A conveyor belt is tensioned by a screw that pushes on a die spring. Design the small piece between the two, four a year.

Datum: the spring's end face, on the common axis.
- Spring: 10 mm inside, 20 mm outside. It does not turn.
- Screw: M8 with a flat, bevelled tip, coming from the other side. It is turned under load whenever the belt is adjusted, and must not wander off centre.
- Both work in a plastic housing with a 21 mm bore.

The spring pushes with 1,130 N. Damp gets in from the belt. The piece is loose until the screw is tightened, so it must stay in the spring by itself during assembly.

Two things have to stay on one axis while one of them turns, so the piece has a spigot on one side and a socket on the other. Both are round, which makes it a turned part: spigot first, then the socket from the back. Free-cutting steel is strong enough, and it is blackened and greased against the damp.

The spigot is 9.6 mm thick and 8 mm long, with a bevelled end. It slips into the spring and stays there while the screw is brought up. The rim is 20 mm, the spring's full width, and clears the housing by 0.5 mm all round.

The socket is 8.2 mm wide and 5 mm deep, so the screw's tip is held central but turns freely. It leaves 3 mm of the 8 mm rim as its floor. The screw pushes with 1,130 N on a tip of about 6.4 mm, or 35 MPa, and shears the floor's edge at 15 MPa.

The part in FreeCAD (millimetres):

```python
"""Thrust cup. Rides on the tip of a tension screw.
z = 0 is its back, where the screw enters; the spring's end face lies at z = 8, and the spigot points to +z."""

import FreeCAD as App
import Part
from FreeCAD import Vector

DIE_SPRING, DIE_SPIGOT, CUP_T, CUP_SOCKET = (10, 20, 57), 8, 8, 5  # inside, outside and fitted length; its seats


def die_seat(t):
    """The outside of a die spring's seat, from its back up."""
    r, rim = DIE_SPRING[0] / 2 - 0.2, DIE_SPRING[1] / 2
    seat = Part.makeCylinder(rim, t)
    spigot = Part.makeCylinder(r, DIE_SPIGOT - 1, Vector(0, 0, t))
    tip = Part.makeCone(r, r - 1, 1, Vector(0, 0, t + DIE_SPIGOT - 1))
    return seat.multiFuse([spigot, tip]).removeSplitter()


cup = die_seat(CUP_T).cut(Part.makeCylinder(4.1, CUP_SOCKET))

result = cup
Part.show(result)
```
